Each arm of a drone ends in a pod with two motors, one above and one below, and a speed controller on each flank. Two covers enclose it, meeting on the vertical plane through the arm's axis. The datum is where the motors' axis crosses the arm's; X runs outboard.

- The arm tube, 60 mm in diameter, enters from inboard.
- Motor feet: round, 120 mm in diameter, from 56 to 61 mm above and below the arm's axis. From 61 mm outward the motors widen to 138 mm and overhang the cover.
- Motor carrier inside: X = −46 to 44, up to 56 mm above and below, 76 mm wide there.
- Controller: 167 × 74 mm, X = −145 to 22, standing 48 to 80 mm from the joint plane. Its fins need outside air.
- Lamp on the arm's axis: a 16 mm neck, 4.4 mm long, centred at X = 70.
- Rotor wash, spray, heat from the controllers.
- 480 a year.

One shape for all 480 covers needs only one mould, so I make the cover fit its own copy turned over. Each has eight screw points, four seats along one long edge and four pilot holes along the other. When the copy is flipped, every seat faces a pilot.

Glass-filled PA6 stands the warmth beside the controllers and holds tapping screws. The wall is 2.5 mm with mostly 1° of draft or more, and the joint face lies across the mould's opening direction, so the shell pulls straight off its core.

The tube, lamp and motor openings are all cut by the joint plane. Each cover carries half of them and closes round parts that are already fitted. The nose wall takes up only about 3 mm of the lamp's 4.4 mm neck, so a dry lamp would have over 1 mm of end play and rattle. I bed its neck in silicone sealant as the covers close, which fills that play and the 0.2 mm round the neck. It is a neutral-cure grade, as the acetic kind corrodes copper. The lamp is left alone until the sealant has set, and whoever opens the pod later cuts it and beds the lamp afresh. The motor openings are 121.2 mm, which leaves 0.6 mm beside the feet. At the flanks, though, the cover's rounded shoulders end up to 5 mm short of the feet's inner faces. A slot some 75 mm long stays open there at each motor and lets spray in, so what lies inside the pod must stand a wetting. A drafted window, about 169 × 76 mm, lets the controller's fins stand out into the wash. The outside is 120 mm high over the decks and narrows inboard to a collar round the tube.

The model, in CadQuery:

```python
"""Pod cover. One side of a pod, lying on its joint face, with its origin on the motors' axis; the other is the same piece turned over."""

import math
import cadquery as cq

SIDES = (1, -1)
MOTOR_R = 1300
TUBE_D = 60
POD = [(1008, 36, 36, 2), (1037, 37, 38, 2.1), (1085, 48, 53, 3), (1135, 57, 67, 4.5), (1200, 59, 69, 5), (1290, 60, 70, 5), (1372, 60, 70, 5)]
POD_WALL, POD_DRAFT, POD_NOSE, COLLAR_R, COLLAR_L, COLLAR_D = 2.5, 1, 70, 1006, 4.5, 78
POD_SCREWS, POD_SCREW_SEAT, POD_PILOT_L = [(1017, 40), (1138, 44), (1222, 47), (1356, 28)], 4, 10  # screws: x from the drone's centre, as in POD, and y to either side
CARRIER_Z = 56
CARRIER_PAD_T = 10
CARRIER_SIDE = 48
ESC_R = 1155
ESC_L = 167
ESC_H = 74
LAMP_R, LAMP_D = 1372, 22  # the lamp's neck is longer than the wall is thick, and is bedded in neutral-cure silicone
MOTOR_SPIGOT_D = 120


def tan(degrees):
    return math.tan(math.radians(degrees))


def outline_at(x, half, top, power, mid, slope):
    """The outline across X at x: half wide to either side at height mid, and up to top. power: 2 an ellipse, 3 full, 6 nearly square. It leans in from mid by slope, the draft."""
    high = top - mid
    lean = min(slope * high, 0.6 * half)
    fine = []
    for k in range(401):
        t = k * math.pi / 400
        r = abs(math.sin(t)) ** (2 / power) if 0 < k < 400 else 0
        across = math.copysign(abs(math.cos(t)) ** (2 / power), math.cos(t))
        fine.append(cq.Vector(x, (half - lean * r) * across, mid + high * r))
    run = [0.0]
    for a, b in zip(fine, fine[1:]):
        run.append(run[-1] + (b - a).Length)
    points = [fine[0]]
    for k in range(1, 12):
        s = run[-1] * k / 12
        i = sum(r <= s for r in run) - 1
        points.append(fine[i] + (fine[i + 1] - fine[i]) * ((s - run[i]) / (run[i + 1] - run[i])))
    points.append(fine[-1])
    ways = [cq.Vector(0, -lean, way * high).normalized() * (run[-1] / 12) for way in (1, -1)]
    arch = cq.Edge.makeSpline(points, tangents=ways, parameters=[float(k) for k in range(13)], scale=False)
    base = cq.Edge.makeLine(cq.Vector(x, -half, mid), cq.Vector(x, half, mid))
    return cq.Wire.assembleEdges([arch, base])


def rounded(row, depth):
    """Rows that close the end over depth, as a barrel about Y."""
    x, half, top, n = row
    steps = (1, 0.99, 0.97, 0.93, 0.87, 0.8, 0.7, 0.6, 0.5, 0.4, 0.3, 0.2, 0.12)
    return [(x - depth * (1 - math.sqrt(1 - f * f)), half, top * f, n) for f in steps]


def even(rows):
    """Rows at even steps, on curves that pass through the given ones and never overshoot them: a loft through uneven sections bulges."""
    steps = [math.hypot(b[0] - a[0], max(abs(v - u) for u, v in zip(a[1:3], b[1:3]))) for a, b in zip(rows, rows[1:])]
    rates = [[(v - u) / h for u, v in zip(a, b)] for a, b, h in zip(rows, rows[1:], steps)]
    slopes = [rates[0], *([2 * p * q / (p + q) if p * q > 0 else 0 for p, q in zip(a, b)] for a, b in zip(rates, rates[1:])), rates[-1]]
    out, count = [], min(max(round(sum(steps) / 15), 16), 25)
    for i in range(count):
        s, k = i * sum(steps) / (count - 1), 0
        while k < len(steps) - 1 and s > steps[k]:
            s, k = s - steps[k], k + 1
        t, h = s / steps[k], steps[k]
        out.append([(1 + 2 * t) * (1 - t) ** 2 * a + t * (1 - t) ** 2 * h * p + t * t * (3 - 2 * t) * b + t * t * (t - 1) * h * q for a, b, p, q in zip(rows[k], rows[k + 1], slopes[k], slopes[k + 1])])
    return out


def body(rows, wall=0.0, draft=1.5):
    """The upper half of a smooth solid along X through rows (x, half width, height, n), closed by the nose at its far end.
    With wall: the room inside, which runs 1 past the open end and 1 below the joint face."""
    if wall:
        inner = []
        for k, (x, half, top, n) in enumerate(rows):
            a, b = rows[max(k - 1, 0)], rows[min(k + 1, len(rows) - 1)]
            half_in, top_in = (wall * math.hypot(1, (b[i] - a[i]) / (b[0] - a[0])) for i in (1, 2))
            inner.append((x, half - half_in, top - top_in, n))
        rows = [(inner[0][0] - 1, *inner[0][1:]), *inner[1:]]
    last = (rows[-1][0] - wall, *rows[-1][1:])
    rows = even(rows[:-1] + rounded(last, POD_NOSE - wall))
    mid = -1 if wall else 0
    outlines = []
    for k, row in enumerate(rows):
        a, b = rows[max(k - 1, 0)], rows[min(k + 1, len(rows) - 1)]
        steep = min(math.hypot(1, abs(b[1] - a[1]) / (b[0] - a[0])), 4)
        outlines.append(outline_at(*row, mid, tan(draft) * steep))
    return cq.Workplane(obj=cq.Solid.makeLoft(outlines))


def cone(r1, r2, height, x, y, z):
    return cq.Solid.makeCone(r1, r2, height, cq.Vector(x, y, z), cq.Vector(0, 0, 1))


POD_ROWS = [(x - MOTOR_R, h, w, n) for x, h, w, n in POD]
POD_BOSSES = [(x - MOTOR_R, s * y) for x, y in POD_SCREWS for s in SIDES]  # the screw's seat, then its mate's pilot


def boss(d, low, high, at):
    """A drafted column that widens upward."""
    return cone(d / 2, d / 2 + (high - low) * tan(POD_DRAFT), high - low, *at, low)


def pod_form():
    """One side of a pod as a solid, with its collar and screw pockets."""
    face, back = COLLAR_R - MOTOR_R, COLLAR_R + COLLAR_L - MOTOR_R
    drafted = (
        cq.Workplane("XZ")
        .polyline([(face, 0), (back, 0), (back - 0.5, COLLAR_D / 2 + 1), (face + 0.5, COLLAR_D / 2 + 1)])
        .close()
        .extrude(COLLAR_D, both=True)
    )
    form = (
        cq.Workplane("YZ", origin=(face, 0, 0))
        .circle(COLLAR_D / 2)
        .extrude(COLLAR_L)
        .intersect(drafted)
        .union(body(POD_ROWS))
    )
    for at in POD_BOSSES[:2]:
        form = form.union(cone(5, 4.8, POD_PILOT_L, *at, 0))
    for n, at in enumerate(POD_BOSSES):
        if n != 1:
            form = form.cut(boss(6.2, (POD_SCREW_SEAT, POD_PILOT_L)[n % 2], 75, at))
    return form


def pod_room():
    start = COLLAR_R + COLLAR_L - MOTOR_R - 0.5
    beyond = (
        cq.Workplane("XZ")
        .polyline([(start - 5 * tan(POD_DRAFT), -5), (100, -5), (100, 100), (start + 100 * tan(POD_DRAFT), 100)])
        .close()
        .extrude(100, both=True)
    )
    room = body(POD_ROWS, POD_WALL).intersect(beyond)
    for at in POD_BOSSES[2:]:
        room = room.cut(boss(9.6, 0, 80, at))
    return room


def pod_openings():
    """For the tube, the two motors, the speed controller, the lamp and the screws."""
    window = (
        cq.Workplane("XY", origin=(ESC_R + ESC_L / 2 - MOTOR_R, 0, CARRIER_SIDE - 2))
        .placeSketch(cq.Sketch().rect(ESC_L + 2, ESC_H + 2).vertices().fillet(7))
        .extrude(30, taper=POD_DRAFT)
    )
    motors = [cq.Solid.makeCylinder(MOTOR_SPIGOT_D / 2 + 0.6, 30, cq.Vector(0, s * (CARRIER_Z - CARRIER_PAD_T), 0), cq.Vector(0, s, 0)) for s in SIDES]
    ends = [cq.Solid.makeCylinder(d / 2, 12, cq.Vector(x - MOTOR_R, 0, 0), cq.Vector(1, 0, 0)) for x, d in ((COLLAR_R - 2, TUBE_D), (LAMP_R - 8, LAMP_D - 5.6))]
    screws = [cone(*((1.7, 1.5), (1.15, 1.03))[n % 2], POD_PILOT_L + 1, *at, -0.5) for n, at in enumerate(POD_BOSSES)]
    return [window, *motors, *ends, *screws]


cover = pod_form().cut(pod_room())
for opening in pod_openings():
    cover = cover.cut(opening)

result = cover
```
